- Closes the gearbox of a robot's brush roller and forms one of two pivots on which the roller's housing floats.
- Datum: roller axis; u forward, v up, z outward from the motor's face.
- Gear case: joint at z 8. Its rim is a band round circles of radius 12.4 at (0, 0), 14 at (46, 8) and 14.6 at (32.2, 11.5). Screws of 2.2 mm at (−15, 0), (27.7, 28.1), (57.7, 19.7).
- Gear pins, 2 mm: at (32.2, 11.5) up to z 14.7, and at (18.4, 7.4) up to z 14.1. Both need support.
- The gear on the second pin is 22.4 mm across its teeth, ends at z 12.4 and needs a thrust face; the one on the first ends at 12.8.
- Roller gear: 4 mm stub at (0, 0), up to z 14.5.
- Pivot: axis (46, 8), in a 4.7 mm seat through a wall from z 17 to 19. Up to 20 N across it.
- Grease inside, dust outside. 30,000 yearly.

The pins and the pivot both need a stiff, exact seat, so I mould the cover in PA6 with 30% glass.

It follows the case's rim with 1.6 mm walls and a roof from z 13 to 14.6. Three thin ears take the screws. The pins end in blind 2.04 mm seats, 0.2 mm deeper than the pins; small bosses outside the roof keep these shut. Inside, a boss 4.6 mm across comes down to z 12.6 and leaves the second gear 0.2 mm of play. A 4.2 mm hole clears the roller gear's stub. Right through the roof, it would leave a 0.1 mm ring open to grease and dust, so it ends blind at z 14.9, under a boss 6.6 mm across that rises to z 15.6.

The second gear needs more room than the rim's three circles give. Its teeth reach 11.22 mm from their axis, and at z 12.4 a straight upper wall stands 11.20 mm from it, so they would rub. Inside, that wall is therefore hollowed to a radius of 11.6 mm round the second pin, from the joint to the roof. This leaves the teeth 0.3 mm, and 1.25 mm of wall remains. In the case they have only 0.02 mm, and with its play the gear sinks to z 7, so I ask the case's designer for the same hollow from z 6.8 to the joint.

The pivot is a 4.4 mm trunnion on a 7.4 mm shoulder that ends at z 16.5, 0.5 mm short of the wall. With 20 N at its tip, 2.4 mm out, the root sees 48 N mm / 8 mm³ = 6 MPa. A 2 mm core runs up its middle, so the thick spot doesn't sink.

Everything draws along z, so the mould has two halves and no slide.

The part in FreeCAD (millimetres):

```python
"""Roller gear cover."""

import FreeCAD as App
import Part
from FreeCAD import Vector
from math import acos, atan2, cos, degrees, dist, radians, sin, tan

DRAFT = 0.6
THIN_COVE = 0.7
CLEAR = {2.2: 2.4, 2.9: 3.2}
ARM_Z = 28
CASE_WALL = 1.6
CASE_SPLIT = 8
CASE_W = 14.6
WHEEL_STAGES = [(0.5, 12, 45), (0.6, 12, 50), (0.7, 12, 48)]  # module, pinion, wheel
PIN_D = 2
PIN_L = 14
PIN_Z = (0.7, 0.1)
GEAR_SIDES = (3.6, 12.4)
GEAR_PLAY = 0.2
THRUST_D = 4.6
WELL_X = (99.5, 136.4)
ROLLER_Y = 24
ROLLER_D = 40
ROLLER_Z = ROLLER_D / 2
FLOAT_Y = -22
FLOAT_PIN = 4.4
HOOD_X = 80.5
IDLER_TEETH = 36
ROLLER_TEETH = 30
IDLER_ROOM = 11.6  # radius of the hollow round the second gear, whose teeth reach 11.22


def polar(r, angle, about=(0, 0)):
    return about[0] + r * cos(radians(angle)), about[1] + r * sin(radians(angle))


def bearing_of(a, b):
    return degrees(atan2(b[1] - a[1], b[0] - a[0]))


def apex(a, ra, b, rb):
    """The point ra from a and rb from b, left of the line from a to b."""
    d = dist(a, b)
    return polar(ra, bearing_of(a, b) + degrees(acos((ra**2 + d**2 - rb**2) / (2 * ra * d))), a)


def centres(module, pinion, wheel):
    return module * (pinion + wheel) / 2


ROLLER_STAGES = [WHEEL_STAGES[0], (0.6, 12, IDLER_TEETH), (0.6, IDLER_TEETH, ROLLER_TEETH)]
ROLLER_MOTOR = (ROLLER_Y - FLOAT_Y, ARM_Z - ROLLER_Z)
IDLER = polar(centres(*ROLLER_STAGES[2]), 22)
ROLLER_SHAFTS = [ROLLER_MOTOR, apex(IDLER, centres(*ROLLER_STAGES[1]), ROLLER_MOTOR, centres(*ROLLER_STAGES[0])), IDLER, (0, 0)]
ROLLER_CASE = [((0, 0), 12.4), (ROLLER_MOTOR, 14), (ROLLER_SHAFTS[1], 14.6)]
ROLLER_EARS = [(-15, 0), polar(17.2, 105, ROLLER_SHAFTS[1]), polar(16.6, 45, ROLLER_MOTOR)]


def discs(points, d, z0, z1):
    return [Part.makeCylinder(d / 2, z1 - z0, Vector(x, y, z0)) for x, y in points]


def disc(at, d, z0, z1):
    return discs([at], d, z0, z1)[0]


def wrap(circles, z, grow=0):
    """The outline of a band laid anticlockwise round circles (centre, radius)."""
    pairs = list(zip(circles, circles[1:] + circles[:1]))
    normals = [bearing_of(a, b) - degrees(acos((ra - rb) / dist(a, b))) for (a, ra), (b, rb) in pairs]
    edges = []
    for ((a, ra), (b, rb)), before, after in zip(pairs, normals[-1:] + normals[:-1], normals):
        sweep = (after - before) % 360
        arc = [Vector(*polar(ra + grow, before + k * sweep / 2, a), z) for k in range(3)]
        edges.append(Part.Arc(*arc).toShape())
        edges.append(Part.LineSegment(arc[2], Vector(*polar(rb + grow, after, b), z)).toShape())
    return Part.Wire(edges)


def prism(circles, z0, z1, grow=0, rounding=0):
    """The band at z0, drawn up to z1; it narrows on the way by the draft, and its far edges may be rounded."""
    narrowing = (z1 - z0) * tan(radians(DRAFT))
    solid = Part.makeLoft([wrap(circles, z0, grow), wrap(circles, z1, grow - narrowing)], True, True)
    if rounding:
        solid = solid.makeFillet(rounding, [e for e in solid.Edges if e.CenterOfMass.z > z1 - 0.01])
    return solid


def cover_shell(circles, ears, shafts):
    shell = prism(circles, CASE_SPLIT, CASE_W)
    shell = shell.multiFuse(discs(ears, 5.8, CASE_SPLIT, CASE_SPLIT + 2)).removeSplitter()
    # Inside, the band also goes round the second gear, whose teeth would rub on a straight wall
    room = circles + [(shafts[2], IDLER_ROOM + CASE_WALL)]
    shell = shell.cut(prism(room, CASE_SPLIT, CASE_W - CASE_WALL, -CASE_WALL, THIN_COVE))
    shell = shell.cut(discs(ears, CLEAR[2.2], CASE_SPLIT, CASE_SPLIT + 2))
    shell = shell.multiFuse(discs(shafts[1:3], 4.4, CASE_W, CASE_W + 1))
    shell = shell.fuse(disc(shafts[2], THRUST_D, GEAR_SIDES[1] + GEAR_PLAY, CASE_W - CASE_WALL)).removeSplitter()
    for shaft, z in zip(shafts[1:3], PIN_Z):
        shell = shell.cut(disc(shaft, PIN_D + 0.04, CASE_SPLIT, z + PIN_L + 0.2))
    return shell


shoulder = WELL_X[0] - 2.5 - HOOD_X
part = cover_shell(ROLLER_CASE, ROLLER_EARS, ROLLER_SHAFTS)
# The hole for the roller gear's stub ends blind under a boss
part = part.fuse(disc((0, 0), 6.6, CASE_W, CASE_W + 1))
part = part.cut(disc((0, 0), 4.2, CASE_SPLIT, CASE_W + 0.3))
part = part.fuse(disc(ROLLER_MOTOR, 7.4, CASE_W, shoulder))
part = part.fuse(disc(ROLLER_MOTOR, FLOAT_PIN, shoulder, shoulder + 2.4))
part = part.cut(disc(ROLLER_MOTOR, 2, CASE_SPLIT, shoulder + 1))

result = part.removeSplitter()
Part.show(result)
```
